This plate is a quadcopter's electronics deck and the upper jaw that clamps its four arms. Datum: the centre line, midway between front and rear motors; x sideways, y aft, in mm.

- Anchor M3 arm screws, which come from below, at (±32, -141), (±37, -101.5), (±37, -1.5), (±32, 69) and (±9.5, -11.5). Their tips reach 4 mm above the arms.
- Pass M3 screws at (±14.5, -152), (±9.5, -92.5) and (±7, 61) to parts standing on the deck.
- Carry boards on a 30.5 mm M3 square about (0, -55), and a video unit on a 25.5 mm M1.6 square about (0, -120). Battery straps slide beneath the boards.
- Thrust levers the arms up against this part at their outer screws, with up to 115 N at a place, and 150 N at (±32, 69).
- Let air up to the electronics. Motor leads cross the top edge.
- The deck must not short the boards, and our shop cannot take conductive dust.
- 2,000 a year.

The deck must insulate, clamp and stay flat on both faces. I rout it from 4 mm phenolic laminate, which makes no conductive dust.

A 43 mm wide waist carries the boards, and lobes reach out to the arm screws. The worst lobes, at the tail, are 11 mm wide. If one took its 150 N alone, 14 mm out, it would see 150 x 14 / (11 x 4²/6) = 72 MPa. At 3 mm that would be 127 MPa, more than the 100 or so that the laminate stands.

Ten seats, 6.5 mm across and 1.5 mm deep over 4.2 mm holes, take press nuts flush with the top. The board screws are countersunk from below, so the straps slide past their heads. Round openings of 14 and 16 mm under the video unit and boards let air through. The top edge has a 0.6 mm chamfer where the leads cross.

The part in CadQuery (millimetres):

```python
"""Upper plate."""

import math
import cadquery as cq

PLATE_T = 4
M3_HOLE, M3_SINK = 3.2, 6.8  # ISO 10642 seat
CLINCH_HOLE = 4.2
CLINCH_H = 1.5
CLINCH_SEAT = 6.5
EDGE_CHAMFER = 0.6
LOBE_SCREWS = [(32, -141), (37, -101.5), (37, -1.5), (32, 69)]
CAGE_X = 14.5
STEP_Y = -152
BRACKET_X, BRACKET_Y = 9.5, -92.5
WAIST_SCREW = (9.5, -11.5)
TAIL_X, TAIL_Y = 7, 61
NUT_SCREWS = [*LOBE_SCREWS, WAIST_SCREW]
PLATE_SIDE = [(21, -146.5, 9), (36.8, -145.8, 4.2), (36.8, -136.5, 4.2), (21.5, -134.5, 7), (21.5, -104.5, 4), (40.5, -107.8, 4.5), (42.5, -97.5, 4.5), (21.5, -92, 8),
              (21.5, -25, 20), (43.8, -1.8, 4), (39, 3.5, 3.5), (21.5, 0, 1.6), (21.5, 57, 12), (38.8, 66, 4.2), (34.8, 75.3, 4.2), (18, 67.5, 15)]
UPPER_NOSE = [(19.5, -155.3, 1)]
UPPER_ROUNDS = [(0, -120, 7), (0, -55, 8), (0, 14, 7), (0, 38, 7)]  # cooling and lightening
UPPER_TRIANGLES = [(13.3, -60, 8, 7.5), (14, 18, 7.5, 7)]
OPENING_R = 1.1
STACK_Y, STACK_PITCH = -55, 30.5  # 30.5 board stack, M3
VIDEO_Y, VIDEO_PITCH = -120, 25.5  # 25.5 video unit, M1.6


def both(points):
    """The points on the port side and their twins to starboard."""
    return [(side * p[0], *p[1:]) for p in points for side in ((1, -1) if p[0] else (1,))]


def closed(half):
    """A whole outline from its port half."""
    return [*half, *[(-p[0], *p[1:]) for p in reversed(half)]]


def square(pitch, y=0):
    return [(a * pitch / 2, y + b * pitch / 2) for a in (1, -1) for b in (-1, 1)]


def outline(corners):
    """A closed wire through corners (u, v, radius)."""
    points = [cq.Vector(u, v, 0) for u, v, _ in corners]
    wire = cq.Workplane("XY")
    for k, (p, (_, _, r)) in enumerate(zip(points, corners)):
        a = (points[k - 1] - p).normalized()
        b = (points[(k + 1) % len(points)] - p).normalized()
        half = math.acos(max(-1, min(1, a.dot(b)))) / 2
        back = r / math.tan(half)
        start, end = p + a * back, p + b * back
        middle = p + (a + b).normalized() * (r / math.sin(half) - r)
        wire = wire.lineTo(start.x, start.y) if k else wire.moveTo(start.x, start.y)
        wire = wire.threePointArc((middle.x, middle.y), (end.x, end.y))
    return wire.close()


UPPER_SCREWS = both([(CAGE_X, STEP_Y), (BRACKET_X, BRACKET_Y), (TAIL_X, TAIL_Y)])
VIDEO_HOLE = 1.8

plate = (
    outline(closed(UPPER_NOSE + PLATE_SIDE))
    .extrude(PLATE_T)
    .faces(">Z")
    .edges()
    .chamfer(EDGE_CHAMFER)
)

for x, y, r in UPPER_ROUNDS:
    plate = plate.cut(cq.Workplane("XY").center(x, y).circle(r).extrude(PLATE_T))
for x, y, base, height in both(UPPER_TRIANGLES):
    corners = [(x - base / 2, y, OPENING_R), (x + base / 2, y, OPENING_R), (x, y + height, OPENING_R)]
    plate = plate.cut(outline(corners).extrude(PLATE_T))

plate = (
    plate.faces(">Z")
    .workplane(origin=(0, 0, PLATE_T))
    .pushPoints(both(NUT_SCREWS))
    .cboreHole(CLINCH_HOLE, CLINCH_SEAT, CLINCH_H)
    .pushPoints(UPPER_SCREWS)
    .hole(M3_HOLE)
    .pushPoints(square(VIDEO_PITCH, VIDEO_Y))
    .hole(VIDEO_HOLE)
)

result = (
    plate.faces("<Z")
    .workplane(origin=(0, STACK_Y, 0))
    .pushPoints(square(STACK_PITCH))
    .cskHole(M3_HOLE, M3_SINK, 90)
)
```
